Each leg of a camera drone ends in a plain metal rod, and needs something soft between it and the ground.

- Rod: 6.5 mm across. A square-sided groove, 5 mm across and 3 mm wide, starts 1.2 mm from the end.
- The rod's end stands 4.5 mm above the ground on the two rear legs, which are upright. The two front legs lean 6 degrees, feet outward, and their rod ends stand about 5 mm above it.
- Load: 15 N standing with payload, about 45 N in a 3 g landing.
- The foot must go on by hand pressure, without glue, and stay on when the leg is pulled down to unlock it (11 N).
- When the leg folds, the foot comes to rest against a laminate arm and should not scratch it.
- Used on grass, gravel and wet ground, in sun and frost.
- 20,000 a year.

Rubber does the cushioning and the fastening together. I choose EPDM because it stands sun, water and frost, and press it in a mould that parts at the widest rim.

The bore is 5.9 mm, 0.6 mm under the rod, so it grips by stretch. Inside, a ring of 4.4 mm sits in the rod's groove. Its lower face is flat and catches on the end bead when the foot is pulled. Its upper side tapers, and a flare at the mouth helps the rod in.

The sole is 4.5 mm thick under the rod. At 45 N the rod's end presses on it with 45 / 33 = 1.4 MPa, while the 14.5 mm sole spreads the load to 0.3 MPa on the ground where it stands flat, as under the rear legs. The front feet land on the sole's inner edge, with the outer edge 14.5 x sin 6° = 1.5 mm higher, so the pressure there stays greater even when the rubber gives. From an 18.5 mm rim the foot narrows to 12 mm and then 10.5 mm at the top, 20.5 mm up.

The part in build123d (millimetres):

```python
"""Foot."""

from build123d import *

LEAD_IN = 0.4
ARM_Z = 116
HINGE_DROP = 23.5
LEG_L = ARM_Z - HINGE_DROP
ROD_D = 6.5
ROD_END = 88
ROD_GROOVE_D, ROD_GROOVE_W, ROD_BEAD, FOOT_TIGHT = 5, 3, 1.2, 0.6  # the foot's bore is so much under the rod
FOOT_H, FOOT_TOP_D, FOOT_WAIST_D, FOOT_WAIST_Z, FOOT_D, FOOT_RIM_Z, SOLE_D = 20.5, 10.5, 12, 10.5, 18.5, 3, 14.5
SOLE_T = LEG_L - ROD_END


def half_section(points):
    """The outline (radius, z) of a round piece."""
    with BuildSketch(Plane.XZ) as section:
        with BuildLine():
            Polyline(*points, close=True)
        make_face()
    return section.sketch


FOOT_OUTSIDE = [(0, 0), (SOLE_D / 2, 0), (FOOT_D / 2, FOOT_RIM_Z), (FOOT_WAIST_D / 2, FOOT_WAIST_Z), (FOOT_TOP_D / 2, FOOT_H)]

r, groove, bead = (ROD_D - FOOT_TIGHT) / 2, (ROD_GROOVE_D - FOOT_TIGHT) / 2, SOLE_T + ROD_BEAD
with BuildPart() as foot:
    revolve(half_section([*FOOT_OUTSIDE, (r + FOOT_TIGHT, FOOT_H), (r, FOOT_H - FOOT_TIGHT), (r, bead + ROD_GROOVE_W), (groove, bead + ROD_GROOVE_W - 1),
                          (groove, bead), (r, bead), (r, SOLE_T + LEAD_IN), (r - LEAD_IN, SOLE_T), (0, SOLE_T)]), Axis.Z)

result = foot.part
```
